Small gearmotors turn a camera head that people sometimes twist by hand. This hub sits on the motor's shaft and drives the pinion through friction, so that it can slip. Datum: the pinion's face nearer the motor.
- Motor shaft: 4 mm with a flat 0.5 deep, ending 8.5 beyond the datum.
- A fixed wall stands 2 behind the datum.
- Pinion: 8 mm bore, 4 wide, root circle 12.4. It must be free to turn on the hub.
- On it lie a 1 mm washer, whose 8.2 hole has flats 6.6 apart, a disc spring 12 x 6.2 (0.66 high when fitted) and a nut M6 x 0.5, 3 high.
- The washer must turn with the hub.
- The spring presses with 250 N. Slip torque is 0.38 N m.
- Greased, inside a sealed housing.
- Two per crawler, 400 a year.

Everything on this hub is stacked from one end, so it is a stepped turning in 303 stainless.

A flange, 12 across and 1.4 thick, backs the pinion. It stays inside the pinion's root circle and 0.6 clear of the wall. The pinion turns on a 7.97 seat. Two flats 6.4 apart at the seat's end key the washer, so slipping does not work the nut loose.

Pinion, washer, spring and nut add up to 8.66, and the hub ends at 8.8. The thread leaves a thin sleeve round the 4 mm bore: 250 N over about 10 mm² is 25 MPa, which is low.

An M2 set screw bears on the shaft's flat. It goes in through the seat, where the pinion then covers it, so it has to be tightened before the stack goes on.

The model, in OpenSCAD:

```openscad
// Clutch hub. A disc spring squeezes the pinion between its flange and a keyed washer. The nut is set so that the pinion slips at 0.38 N m.

$fn = 96;

SIDES = [1, -1];  // the flat at +y, then the one at -y
SLIP = 0.03;
FINE_W = 4;
CLUTCH_D = 12;
CLUTCH_FLANGE = 1.4;
CLUTCH_SEAT = 8;
CLUTCH_FLATS = 6.4;
CLUTCH_WASHER_T = 1;
CLUTCH_NECK = 4.5;
CLUTCH_END = 8.8;
SMALL_SHAFT = 4;
eps = 0.01;

bore = SMALL_SHAFT / 2;
r = CLUTCH_D / 2;
seat = (CLUTCH_SEAT - SLIP) / 2;

module body() {
    rotate_extrude()
        polygon([
            [bore, -CLUTCH_FLANGE], [r, -CLUTCH_FLANGE], [r, 0],
            [seat, 0], [seat, CLUTCH_NECK],
            [3, CLUTCH_NECK], [3, CLUTCH_END - 0.3], [2.7, CLUTCH_END],
            [bore, CLUTCH_END]
        ]);
}

difference() {
    body();

    // two flats for the washer
    for (s = SIDES)
        translate([-r, s > 0 ? CLUTCH_FLATS / 2 : -r, CLUTCH_NECK - CLUTCH_WASHER_T])
            cube([2 * r, r - CLUTCH_FLATS / 2, CLUTCH_WASHER_T + eps]);

    // M2
    translate([0, 0, FINE_W / 2])
        rotate([0, 90, 0])
            cylinder(d = 2, h = seat + eps);
}
```
